We need a spacer that keeps neighbouring rollers apart in a crossed roller bearing. The bearing has 36 rollers, 3.5 mm in diameter and 3.4 long, on a 50 mm circle. Their axes lean 45° to the bearing's axis, alternately one way and the other, so the two rollers at a spacer cross at right angles.

The spacer travels in the same channel as the rollers: 3.5 mm square, its sides parallel to the roller axes. Evenly spread, neighbouring rollers stand 4.36 mm apart from centre to centre. The filled train should keep between 0.5 and 1 mm of slack in total.

The train goes round at 30 rpm at most, in grease. The spacer only pushes rollers along and carries no bearing load. Nothing may stand out toward the hardened tracks. One spacer sits in each gap, which makes 180,000 a year.

180,000 small, lightly loaded pieces call for injection moulding, and acetal slides well on steel in grease. The body is 3.2 mm square with 0.5 mm corners, which would leave 0.15 mm on each side in the middle of the channel. Between two rollers it sits on their chord, 0.095 mm nearer the bearing's axis, so it clears the inner tracks by 0.08 mm and the outer ones by 0.2. It is 1.9 mm long.

Each end has a dish of 1.77 mm radius for a 1.75 mm roller, and the two dishes lie crosswise like the rollers. Because the rollers sit on a circle, each leans about 3.5° to the spacer. The dish's floor is therefore crowned to 8.2 mm radius along the roller, which then touches near the middle and not on an edge. The web is 0.8 mm. The lean adds 0.02 at each end, so 36 × (0.86 - 0.84) leaves 0.7 mm of slack in the train.

The gate's stub would scrape a track, so it sits in a pocket 0.4 mm deep and 1.4 wide in one side.

The part in build123d (millimetres):

```python
"""Separator. Spacer between two rollers, dished crosswise at its ends. Its axis is the tangent of the roller circle."""

from build123d import *

ROLLER_D = 3.5
SEPARATOR_W = 3.2  # square, like the room between the tracks
SEPARATOR_CORNER_R = 0.5
SEPARATOR_L = 1.9
GATE_POCKET_W = 1.4  # in one side: keeps the stub of the mould's gate off the tracks
GATE_POCKET_DEPTH = 0.4
GATE_POCKET_R = 0.2
SEPARATOR_WEB = 0.8  # between its dishes: leaves 0.7 of slack in the whole train
DISH_R = ROLLER_D / 2 + 0.02
DISH_CROWN_R = 10  # along the roller, which leans toward the bearing's axis

centre = SEPARATOR_WEB / 2 + DISH_R - DISH_CROWN_R
with BuildPart() as separator:
    with BuildSketch():
        RectangleRounded(SEPARATOR_W, SEPARATOR_W, SEPARATOR_CORNER_R)
        with Locations((SEPARATOR_W / 2, 0)):
            RectangleRounded(2 * GATE_POCKET_DEPTH, GATE_POCKET_W, GATE_POCKET_R, mode=Mode.SUBTRACT)
    extrude(amount=SEPARATOR_L / 2, both=True)
    with Locations(Location((0, 0, centre), (0, 90, 0)), Location((0, 0, -centre), (90, 0, 0))):
        Torus(DISH_CROWN_R, DISH_R, mode=Mode.SUBTRACT)

result = separator.part
```
